This is the face of a small trolley that a belt pulls up a mast to slit film, twelve a year. Positions are from the mast's centreline, positive toward the film, and from the trolley's underside. Two side bars, 9.5 mm thick and 130 mm high, stand behind it at ±47.1 mm and take M5 screws at 12 and 118 mm. A belt clamp behind it takes four M4 screws at ±14 mm, 47 and 83 mm up. In front, a 90 mm square control box covers those screws; it is centred at 65 mm and held by M4 screws at (-37, 28) and (37, 102). A film wheel turns on an M6 shoulder screw at (108, 38), and a cable saddle hangs on an M6 screw at (-98, 65). A hot knife is screwed to the side bar nearer the film and stands behind the plate's plane, from 26 to 118 mm up. Its edge slopes from 94 mm out at the foot to 70 mm at the top, and the film must cross the plate's plane to reach it. The wheel may be loaded with 280 N vertically.

The side bars, clamp, box, wheel and saddle all meet in one plane, so one flat plate can locate them. I choose 9.53 mm 6061-T6: light for a part that is lifted on every cycle, and thick enough to tap M4 and M6 directly, with no nuts behind it near the mast.

The body is 112 × 130 mm and covers both side bars. Wheel and saddle lie outside it, so each gets its own arm instead of a wider plate. The wheel's arm is 24 mm high and carries the load 52 mm out: 280 N × 52 mm = 14.6 N m on 9.53 × 24² / 6 = 915 mm³, or 16 MPa. It ends in a taller pad round the screw. The arm stays 2 mm below the knife, and the pad starts at 96 mm, 2 mm beyond the knife's edge, so the gap between pad and body is open for the film.

The clamp's four screws lie under the control box, so their holes are countersunk from the front and the box sits flat. The laser cuts the outline with 4 mm corner radii, and the holes are drilled and tapped afterward.

The part in build123d (millimetres):

```python
"""Trolley plate, drawn lying on its front face: x runs toward the film, and y up from the trolley's underside."""

from build123d import *

PLATE_10 = 9.53
CLEAR = {3: 3.4, 4: 4.5, 5: 5.5, 6: 6.6, 8: 9, 10: 11, 12: 14}
SINK = {4: 8.96, 5: 11.2, 6: 13.44}  # ISO 10642 heads
MAST = 60
TROLLEY_HEIGHT = 130
TROLLEY_WIDTH = 112
PAD = 12
PAD_PLAY = 0.3
SIDE_SCREWS = (12, 118)
SIDE_Y = MAST / 2 + PAD_PLAY + PAD
CLAMP_SCREWS = [(y, z) for y in (-14, 14) for z in (-18, 18)]
WHEEL_AT = (108, 38)
WHEEL_ARM = 24
SADDLE_AT = (-98, 65)
KNIFE_BOX_SCREWS = ((-37, -37), (37, 37))
BASE = (Align.CENTER, Align.CENTER, Align.MIN)
UP = (0, 0, 1)
DOWN = (0, 0, -1)


def toward(point, way):
    """A place whose z axis points along way."""
    return Plane(point, z_dir=way).location


def drill(points, way, d, depth, sink=0):
    """Holes from each point along way, with a 90 degree countersink of diameter sink."""
    with Locations(*[toward(p, way) for p in points]):
        Cylinder(d / 2, depth, align=BASE, mode=Mode.SUBTRACT)
        if sink:
            Cone(sink / 2, d / 2, (sink - d) / 2, align=BASE, mode=Mode.SUBTRACT)


def pierce(points, d, thickness, sink=0):
    """Holes through a plate that lies on the XY plane."""
    drill([(x, y, thickness) for x, y in points], DOWN, d, thickness, sink)


def outline(points, radius=0, plane=Plane.XY):
    with BuildSketch(plane) as sketch:
        Polygon(*points, align=None)
        if radius:
            fillet(sketch.vertices(), radius)
    return sketch.sketch


half, middle, (wheel_y, wheel_z), (saddle_y, saddle_z) = TROLLEY_WIDTH / 2, TROLLEY_HEIGHT / 2, WHEEL_AT, SADDLE_AT
with BuildPart() as plate:
    extrude(outline([(-half, 0), (wheel_y + 12, 0), (wheel_y + 12, wheel_z + 12), (wheel_y - 12, wheel_z + 12), (wheel_y - 12, WHEEL_ARM), (half, WHEEL_ARM), (half, TROLLEY_HEIGHT),
                     (-half, TROLLEY_HEIGHT), (-half, saddle_z + 15), (saddle_y - 15, saddle_z + 15), (saddle_y - 15, saddle_z - 15), (-half, saddle_z - 15)], 4), PLATE_10)
    pierce([(side * (SIDE_Y + PLATE_10 / 2), z) for side in (-1, 1) for z in SIDE_SCREWS], CLEAR[5], PLATE_10)
    drill([(y, middle + z, 0) for y, z in CLAMP_SCREWS], UP, CLEAR[4], PLATE_10, SINK[4])
    pierce([(y, middle + z) for y, z in KNIFE_BOX_SCREWS], 4, PLATE_10)
    pierce([WHEEL_AT, SADDLE_AT], 6, PLATE_10)

result = plate.part
```
